Two of these, end to end, form the pole of a hand-held pool vacuum. Together they must reach about 640 mm past a shoulder in the vacuum's socket, yet pack in a 450 mm carton. Measure from the lower end.

That end enters a socket of 25.3 mm bore, 15 mm deep. A 22 mm joining sleeve is fixed 45 mm deep inside it and secured by a 3 mm cross pin at 30 mm. The upper end takes the next joint's 22 mm sleeve, whose sprung stud, 7 mm across, must click in 20 mm below the edge, on one side. A soft grip stretches over the last tube. A side push bends the lower joint with 18 N m. Chlorinated water; 100,000 a year.

A straight round tube is bought in long lengths, so it is only sawn, drilled in a jig and anodised against pool water. Aluminium 6063-T6 is light to hold out over the water and takes that finish well.

The size is 25 × 1.4 mm. Its bore of 22.2 mm passes the 22 mm sleeve with 0.1 mm a side, close enough to steady a joint and wide enough for glue. This wall is drawn to order, which 32 km of tube a year justifies: the usual stock wall of 1.5 mm leaves a bore of 22.0 mm, with no room for the sleeve and its glue. The section modulus is 580 mm³, so 18 N m gives 31 MPa, far below yield.

Each tube is 318 mm long, so two make 636 mm. With 45 mm of sleeve standing out, one packs in 363 mm. Both tubes are identical, which means one saw stop and one drill jig.

The stud's hole is 7.5 mm, through one wall only, 20 mm from the upper end. The 3 mm hole for the pin goes through both walls.

The model, in CadQuery:

```python
"""Pole tube. Starts at x = 0; the hole near its upper end takes the next section's stud."""

import cadquery as cq

POLE_D = 25
POLE_WALL = 1.4
SECTION_L = 318
LOCK_PIN_D = 3
LOCK_PIN_X = 30
STUD_BACK = 20
STUD_HOLE_D = 7.5

tube = (
    cq.Workplane("YZ")
    .circle(POLE_D / 2)
    .circle(POLE_D / 2 - POLE_WALL)
    .extrude(SECTION_L)
)
stud_hole = (
    cq.Workplane("XZ", origin=(SECTION_L - STUD_BACK, POLE_D / 2, 0))
    .circle(STUD_HOLE_D / 2)
    .extrude(5)
)
lock_pin_hole = (
    cq.Workplane("XY", origin=(LOCK_PIN_X, 0, 0))
    .circle(LOCK_PIN_D / 2)
    .extrude(POLE_D, both=True)
)

result = tube.cut(stud_hole).cut(lock_pin_hole)
```
